Lamps, cameras and an echo sounder sit along the front of an underwater vehicle, and each needs a small fixed mount. One design should serve all five places.

Four stand on a level 30 mm tube, above or below it; the fifth stands on the flat top of a box beam. Both are welded 316. Take the mount's foot as datum. The instrument's axis lies 75 mm from it, level and pointing forward. Its flat back has two M6 threads, 14 mm deep, 18 mm to each side of the axis.

The heaviest instrument weighs 0.65 kg. What really counts is a deckhand's grab: 200 N at the instrument, fore or aft. Expect seawater and spray all year. Twenty a year.

A flat plate is enough, since the instrument's back is flat and its axis stands square to it. I cut it by laser from 8 mm 316, which can be welded straight to tube or beam.

The foot is 24 mm wide. A 200 N grab at 75 mm bends it with 15 N m, and 24 × 8² / 6 = 256 mm³ gives 59 MPa, well below yield. On the round tube a foot only 8 mm thick lies along the crown and needs no shaping.

The head widens to 56 mm to take two 6.6 mm holes 36 mm apart, with 6.7 mm of metal outside each. An M6 × 20 screw from behind passes the 8 mm plate and still has 12 mm of thread in the instrument. The corners of the head and neck are rounded to 8 mm, so that they don't catch hands or cables.

The model, in FreeCAD:

```python
"""Lamp tab."""

import FreeCAD as App
import Part
from FreeCAD import Vector

Z = Vector(0, 0, 1)
SIDES = (-1, 1)  # starboard, port
TAB_H, TAB_T, EAR_X = 75, 8, 18  # lamps and cameras have two M6 holes, EAR_X from their middle


def both_sides(half):
    return [*half, *[(-x, y) for x, y in reversed(half)]]


def slab(corners, start, end):
    points = [Vector(x, y, start) for x, y in corners]
    face = Part.Face(Part.makePolygon(points + points[:1]))
    return face.extrude(Z * (end - start))


def clear(places, way, m, depth):
    """ISO 273 medium clearance holes."""
    d = {3: 3.4, 4: 4.5, 5: 5.5, 6: 6.6, 8: 9, 10: 11, 12: 13.5}[m]
    return [Part.makeCylinder(d / 2, depth, p, way) for p in places]


def make_lamp_tab():
    tab = slab(both_sides([(12, 0), (12, TAB_H - 28), (28, TAB_H - 12), (28, TAB_H + 12)]), -TAB_T / 2, TAB_T / 2)
    # all upright edges but the two at the foot
    corners = [e for e in tab.Edges if e.BoundBox.ZLength > TAB_T / 2 and e.CenterOfMass.y > 1]
    tab = tab.makeFillet(8, corners)
    return tab.cut(clear([Vector(s * EAR_X, TAB_H, TAB_T / 2) for s in SIDES], -Z, 6, TAB_T))


result = make_lamp_tab()
Part.show(result)
```
